One shaft carries a switch's handle outside the box and three discs inside. z runs inwards from the wall's outer face.

- Handle: 4 mm plate, z -20.2 to -16.2, hole 16 mm with flats 10.2 apart, held by an M6 x 12 bolt and washers.
- Bearing: 16 mm bore, z -15.3 to 7.
- Cam: 3 mm plate from z 7.1, hole 22.2 mm with flats 16.7 apart, fitted from the handle's end. It turns with the handle.
- Drive disc: 3 mm from z 13.9, bore 12, turns freely.
- Crank: 3 mm from z 17.7, bore 8, turns freely and must be kept on by a clip.
- A rotor's hub starts at z 23.5.

Someone may heave on the handle with 200 N at 106 mm. The swing is 100 degrees, 8,000 times, greased and indoors.

The discs differ in bore, so the shaft steps down towards the inside: 22, 11.9 and 7.9 mm. Disc and crank drop on in turn from that end, each with 0.1 mm of running play and a seat of its own, so neither drags the other. A groove 6 mm across at z 20.9 takes the clip, and the shaft ends at z 23, 0.5 mm short of the rotor.

The cam comes from the other end, over the 15.9 mm journal. Flats 16.5 apart on the 22 mm step drive it, and the full round above them is its shoulder.

The heave gives 200 x 0.106 = 21 Nm. On the 10 mm flats, 3.8 mm long, that presses with about 220 MPa at the edges, and twists the flatted end at about 60 MPa. Free-cutting steel is therefore enough, turned from bar with milled flats and zinc plated. The shaft stops 0.2 mm below the handle's outer face, so the bolt, in a thread 12 mm deep, clamps the handle and not the shaft.

CAD program (build123d, mm):

```python
"""Handle shaft."""

from build123d import *

PLATE = 3
JOURNAL, FLATS, CAM_SEAT, CAM_FLATS, DISC_SEAT, CRANK_SEAT, PIN_D = 16, 10, 22, 16.5, 12, 8, 6
RUN, PLAY = 0.1, 0.2  # play of a turned fit, and of a cut hole
STAND_OFF = 16  # room behind the handle for the hook of a stick that pulls it
CAM_Z = 7.1
DISC_Z = 13.9
CRANK_Z = 17.7
SHAFT_TOP = 23
PIN_TOP = CRANK_Z + PLATE
CRANK_GROOVE_D, CRANK_CLIP_Z = 6, PIN_TOP + PLAY
GROOVE_D = 4
GROOVE_W = 0.8
HANDLE_T = 4
HANDLE_Z = -STAND_OFF - PLAY - HANDLE_T
HUB_D = 36
UP = (Align.CENTER, Align.CENTER, Align.MIN)
HANDLE_SHAFT = [HANDLE_Z + PLAY, (JOURNAL - RUN, CAM_Z), (CAM_SEAT, DISC_Z - RUN), (DISC_SEAT - RUN, CRANK_Z), (CRANK_SEAT - RUN, SHAFT_TOP)]
THREAD_L, TAP_DRILL_L = 12, 15  # M6 in the handle's end of the shaft


def turned(steps, bore=0, grooves=(), edge=0.3):
    with BuildPart() as piece:
        z = steps[0]
        for d, top in steps[1:]:
            with Locations((0, 0, z)):
                Cylinder(d / 2, top - z, align=UP)
            z = top
        if edge:
            chamfer(piece.edges().sort_by(Axis.Z)[-1], edge)
        if bore:
            Hole(bore / 2)
        for z in grooves:
            with Locations((0, 0, z)):
                add(make_ring(GROOVE_D, PIN_D + 1, GROOVE_W), mode=Mode.SUBTRACT)
    return piece.part


def flatted_shaft(steps, flats):
    with BuildPart() as shaft:
        add(turned(steps))
        for across, top in flats:
            with BuildSketch(Plane.XY.offset(steps[0])):
                Circle(HUB_D / 2)
                Rectangle(HUB_D, across, mode=Mode.SUBTRACT)
            extrude(amount=top - steps[0], mode=Mode.SUBTRACT)
        with Locations((0, 0, steps[0])):
            Hole(6 / 2, THREAD_L)
            Hole(5 / 2, TAP_DRILL_L)
    return shaft.part


HANDLE_FLATS = [(FLATS, HANDLE_Z + HANDLE_T), (CAM_FLATS, CAM_Z + PLATE + RUN)]


def make_ring(bore, d, height):
    with BuildPart() as ring:
        Cylinder(d / 2, height, align=UP)
        Hole(bore / 2)
    return ring.part


with BuildPart() as shaft:
    add(flatted_shaft(HANDLE_SHAFT, HANDLE_FLATS))
    with Locations((0, 0, CRANK_CLIP_Z)):
        add(make_ring(CRANK_GROOVE_D, CRANK_SEAT, GROOVE_W), mode=Mode.SUBTRACT)

result = shaft.part
```
